In a drone's nose, the flight controller and satellite antenna need a shelf above the power board. Datum: centre of the shelf's four supports; x points to the tail.

- Supports: M3 spacers at (±54, ±44), screwed from above.
- Flight controller: 70 x 78 mm, centred at (20, 0), on an adhesive foam pad.
- Satellite antenna with compass: 50 mm across, centred at (-57, 0), stuck on.
- Four posts that hold the nose cover stand on the shelf at (-23, ±28) and (63, ±28), each with an M3 stud and a nut below.
- Four wire bundles, 11 mm thick, run crosswise under the shelf and need tying at (-30, ±71) and (5, ±71).
- Load: under 0.3 kg of equipment, plus hands pressing on the cover. Rotor vibration.
- 300 a year.

A compass sits on this shelf, so steel is out. Aluminium sheet is non-magnetic, and 5052 needs no heat treatment to be strong enough here.

The shelf is one flat plate, 1.5 mm thick and 156 x 160 mm. It needs no folds: the supports stand 108 x 88 mm apart, and the equipment is light. Eight 3.4 mm holes take the supports' screws and the cover posts' studs.

At each tying point two 7 x 3 mm slots lie 10 mm apart, one on either side of the bundle. A cable tie passes up through one and down through the other, so the wires hang from the plate and don't pull on the controller's plugs.

Everything is cut in one laser pass. Tumbling and the 12 mm corners leave no sharp edge for the wires, and anodising protects the sheet.

The part in OpenSCAD (millimetres):

```openscad
// Tray. x counts from the drone's middle, so the centre of the supports lies at x = -215; z = 0 is the underside.

$fn = 96;

M3_CLEAR = 3.4;
SIDES = [-1, 1];
CREST_SCREWS = [for (x = [-152, -238], s = SIDES) [x, s * 28]];
PDB_X = -215;
PDB_HOLES = [108, 88];
TRAY_X = [-300, -144];
TRAY_W = 160;
TRAY_T = 1.5;
TRAY_R = 12;
TRAY_TIES = [for (x = [-245, -210], s = SIDES) [x, s * 71]];

// The four places of a rectangular hole pattern.
function corners(pitch, x = 0, y = 0) =
    [for (a = SIDES, s = SIDES) [x + a * pitch[0] / 2, y + s * pitch[1] / 2]];

module outline(x, w, radius) {
    translate([x[0] + radius, -w / 2 + radius])
        offset(r = radius)
            square([x[1] - x[0] - 2 * radius, w - 2 * radius]);
}

module holes(places, d) {
    for (p = places)
        translate(p) circle(d = d);
}

// A slot along y, measured over its round ends.
module slot(length, width) {
    hull()
        for (s = SIDES)
            translate([0, s * (length - width) / 2]) circle(d = width);
}

linear_extrude(TRAY_T)
    difference() {
        outline(TRAY_X, TRAY_W, TRAY_R);
        holes(concat(corners(PDB_HOLES, PDB_X), CREST_SCREWS), M3_CLEAR);
        for (p = TRAY_TIES, s = SIDES)
            translate([p[0] + s * 5, p[1]]) slot(7, 3);
    }
```
